A hollow plastic massage tip, kept warm at 45 °C, needs a hard plug by which it is held and exchanged. From the tip's seat, the tip has a round recess 72.4 mm across and 7 mm deep that narrows to a 54 mm neck; on the other side the holder's bore is 72 mm across and free for 27 mm, and an M5 set screw comes in from the side 11 mm from the seat. The tip is pressed with up to 100 N and twisted with up to 12 Nm, a heater lead must pass through the middle, and 500 plugs are needed a year.

A set screw would dent warm plastic, so the plug is metal: a plain ring turned from 6061-T6 bar.

It is 71.94 mm across. That slides in the 72 mm bore and leaves a glue gap of 0.23 mm a side in the tip. Seven millimetres sit in the tip and rest on its shoulder; 20 mm stand out into the holder and end 7 mm short of what lies there.

The 58 mm bore is wider than the tip's neck, so the ring doesn't narrow the way for the lead. It leaves a wall of 7 mm. The screw's hole is 5.1 mm wide, flat and 4 mm deep, so 3 mm of metal stay behind it. At 12 Nm the screw pushes with 12 / 0.034 = 350 N, or 18 MPa on the hole's side. Chamfers of 0.8 mm lead the ring into both neighbours.

The part in FreeCAD (millimetres):

```python
"""Tip core. z = 0 is the tip's seat. The locking screw enters its side, and the heater's lead passes through it"""

import math
import FreeCAD as App
import Part
from FreeCAD import Vector

SLEEVE_END = 85
CORE_R, CORE_WALL, CORE_SPIGOT, CORE_DEPTH, LOCK_DEPTH = 36, 7, 20, 7, 4


def chamfered(points):
    """A polygon's corners; one with a third number is chamfered by it."""
    out = []
    for k, p in enumerate(points):
        for q in (points[k - 1], points[(k + 1) % len(points)]):
            t = p[2] / math.dist(p[:2], q[:2])
            out.append((p[0] + t * (q[0] - p[0]), p[1] + t * (q[1] - p[1])))
    return out


def half_section(points):
    """A face to revolve about Z, from (radius, z) corners."""
    corners = [Vector(r, 0, z) for r, z in chamfered(points)]
    return Part.Face(Part.makePolygon(corners + corners[:1]))


LOCK_Z = SLEEVE_END - 11

r, bore = CORE_R - 0.03, CORE_R - CORE_WALL
section = [(bore, CORE_DEPTH, 0.3), (r, CORE_DEPTH, 0.8), (r, -CORE_SPIGOT, 0.8), (bore, -CORE_SPIGOT, 0.5)]
core = half_section(section).revolve(Vector(0, 0, 0), Vector(0, 0, 1), 360)

depth = LOCK_DEPTH - 0.03
lock_hole = Part.makeCylinder(5.1 / 2, depth + 0.05, Vector(r + 0.05, 0, LOCK_Z - SLEEVE_END), Vector(-1, 0, 0))

result = core.cut(lock_hole)
Part.show(result)
```
